An oil-filled housing is open at the bottom round its vertical main axis. We need a part that shuts this opening and carries a fixed tube of C45 steel, 434 high, square to the housing. The tube's foot is Ø72 over 22 mm and is joined for good. Measured up from the underside of the part, the housing offers a flat seat at 14, within a Ø202 recess, six downward M8 threads on Ø178, and a Ø150 bore above. The underside lies 1 mm above the machine bed, so nothing may project below. Oil stands 89 deep over that level, and 200 N may push sideways at the tube's top. 150 a year.

The tube must never leak or loosen, so I weld it in, and choose S355 because it welds readily. The tube's C45 does not: with 0.45% carbon it hardens and can crack beside a cold weld. So the pressed pair is preheated to about 250 °C, welded with low-hydrogen filler and cooled slowly. A flame-cut ring is roughed and bored to Ø72, pressed on the tube, welded and relieved. Only then are its seat and spigot turned, in one setting with the tube, so weld distortion doesn't tilt the column.

The flange is Ø200 × 14, and a Ø150 spigot rises 8 above it to centre the part. An O-ring groove in that spigot seals the oil radially, inside the screw circle, so the screws stay dry.

The M8 heads sink into 8.5 deep counterbores from below, and a 3 mm bevel round the bore takes the weld, so both stay within the underside. The side load is small: 200 N at 434 mm is 87 N m, spread over six screws on Ø178.

The part in OpenSCAD (millimetres):

```openscad
// Post flange. Carries the post and shuts the sump from below

$fn = 192;

SLIP = 0.03;  // off a spigot or key that is pushed home by hand
LEAD = 1;     // lead-in chamfer
EDGE = 0.5;   // broken edge
CLEAR_8 = 9;
COUNTERBORE_8 = [14.5, 8.5];  // diameter, depth
FLANGE_RING = [145, 3];       // inner diameter, section
RING_GROOVE_W = 4;
FLANGE_RING_Z = 18;
POST_STEP_D = 72;
WELD_BEVEL = 3;
POST_FLANGE_D = 200;
POST_FLANGE_T = 14;
POST_FLANGE_PCD = 178;
POST_SPIGOT_D = 150;
POST_SPIGOT_L = 8;

top = POST_FLANGE_T + POST_SPIGOT_L;
eps = 0.01;

module circle_of(pcd, count, start = 0) {
    for (k = [0 : count - 1])
        rotate([0, 0, start + 360 * k / count])
            translate([pcd / 2, 0, 0])
                children();
}

// The floor of an O-ring's groove, which stretches it a little.
function groove_d(ring) = ring[0] + 0.2;

// The groove for an O-ring in a spigot, with its middle at z.
module ring_groove(ring, z) {
    translate([0, 0, z])
        difference() {
            cylinder(r = ring[0] / 2 + ring[1], h = RING_GROOVE_W, center = true);
            cylinder(d = groove_d(ring), h = RING_GROOVE_W + 2 * eps, center = true);
        }
}

// A through hole with its counterbore in the underside.
module flange_screw() {
    translate([0, 0, -eps]) {
        cylinder(d = CLEAR_8, h = POST_FLANGE_T + 2 * eps);
        cylinder(d = COUNTERBORE_8[0], h = COUNTERBORE_8[1] + eps);
    }
}

module flange_body() {
    bore = POST_STEP_D / 2;
    rim = POST_FLANGE_D / 2;
    spigot = (POST_SPIGOT_D - SLIP) / 2;
    rotate_extrude()
        polygon([
            [bore + WELD_BEVEL, 0],
            [rim - LEAD, 0],
            [rim, LEAD],
            [rim, POST_FLANGE_T - LEAD],
            [rim - LEAD, POST_FLANGE_T],
            [spigot, POST_FLANGE_T],
            [spigot, top - EDGE],
            [spigot - EDGE, top],
            [bore + EDGE, top],
            [bore, top - EDGE],
            [bore, WELD_BEVEL]
        ]);
}

difference() {
    flange_body();
    ring_groove(FLANGE_RING, FLANGE_RING_Z);
    circle_of(POST_FLANGE_PCD, 6) flange_screw();
}
```
